A patient table rolls 15 degrees each way about a lengthwise axis. This piece is its front bearing support, under the plate that carries the patient.

Take the roll axis as datum. The plate, of structural steel, has its underside 40 mm above the axis. A pin with a 22 mm journal is held fast in a frame behind, and passes through. On it runs a bought bronze bush, 28 mm outside and 18 mm long including a 3 mm flange. The flange lies between this piece and that frame. A similar support carries the rear end, 443 mm back, and both bores must line up.

With a 200 kg patient fully extended, the plate presses down here with 10 kN; someone sitting on the foot end lifts it with up to 4 kN. Below the axis there are 60 mm of free height. 300 a year, dry, behind a bellows.

The greatest load presses down, so the pin then bears on the upper half of the bore, and the 26 mm of steel between bore and plate work in compression. The opposite load of 4 kN is small for the weld and for the steel under the bore.

The bush sets the thickness. Without its flange it is 15 mm long, so the lug is cut from 15 mm S355 plate. The press seat then sees 10,000 / (28 x 15) = 24 MPa, which is little.

At the plate the lug is 140 mm wide, for a long weld that also resists forces along the table. From there it tapers to 60 mm at the bottom, with corners of 26 mm radius. Under the bore 20 mm remain. The lowest point is 34 mm below the axis, well inside the free height.

The outline is laser cut. The bush's seat is reamed only after welding, in one line with the rear support, as welding would pull two finished bores out of line and the pins would bind.

The model, in CadQuery:

```python
"""Cradle front lug. The roll axis is z, x points up, and z = 0 is the face away from the frame; PIVOT_Z and CRADLE_Z are heights above the floor."""

import cadquery as cq

RAM_T = 15
PIVOT_Z = 740
BUSH_D = 28
CRADLE_Z = (780, 800)

d = BUSH_D

top = CRADLE_Z[0] - PIVOT_Z
part = (
    cq.Workplane("XY")
    .polyline([(top, -70), (top, 70), (-d / 2 - 20, d / 2 + 16), (-d / 2 - 20, -d / 2 - 16)])
    .close()
    .extrude(-RAM_T)
    .edges("|Z")
    .edges("<X")
    .fillet(26)
    .faces(">Z")
    .workplane(origin=(0, 0, 0))
    .hole(d)
)

result = part
```
